The top board of a doll's desk closes the case and is where a child will grab it: the desk weighs 1.7 N. With the centre plane and front plane as datum, two side walls 3 mm thick have their outer faces at 58 mm and run from 4 to 50 mm back. They stand 1 mm higher than the rest of the case. Stiles 4 mm thick fill the corners in front of them, from 52.5 to 58 mm. A back panel ends flush with the walls at 50 mm, and a 116 mm wide, 3 mm thick ornamental board is glued on top, just behind the front plane. Knobs stand 4 mm out from the front. The desk may take up 140 mm in width and 60 mm in depth. We make 300 a year.

The board is 3 mm cherry, 124 mm wide and 54 mm deep, painted black. It overhangs 4 mm at the front and sides and is flush at the back. The front overhang comes level with the knobs, so they add nothing to the desk's depth, and the edge gives fingers a hold.

Two housings in the underside, 1 mm deep and 3.1 mm wide, take the raised ends of the walls. They locate the board and leave 2 mm of wood above. Lifting the desk loads the glue at the housing floors with only 1.7 N over about 276 mm².

The housings are routed in from the back edge. Each ends in the cutter's radius, 1.55 mm beyond the wall's front edge. That round end lies over the 4 mm thick stile, so it is hidden and needs no squaring.

CAD program (CadQuery, mm):

```python
"""Top."""

import cadquery as cq

WIDTH, DEPTH = 116, 50
STILE_T = 4
SIDE_T = 3
HOUSING = 1  # depth of both housings
GLUE_GAP = 0.1
TOP_T, OVERHANG = 3, 4
TOP_GROOVE_W = SIDE_T + GLUE_GAP
TOP_GROOVE_X = (WIDTH - TOP_GROOVE_W) / 2

piece = cq.Workplane("XY", origin=(0, -OVERHANG, 0)).box(
    WIDTH + 2 * OVERHANG, DEPTH + OVERHANG, TOP_T, centered=(True, False, False)
)

# housings for the sides, which end above the stiles
housings = (
    cq.Workplane("XY")
    .pushPoints([(-TOP_GROOVE_X, DEPTH), (TOP_GROOVE_X, DEPTH)])
    .slot2D(2 * (DEPTH - STILE_T) + TOP_GROOVE_W, TOP_GROOVE_W, 90)
    .extrude(HOUSING)
)

result = piece.cut(housings)
```
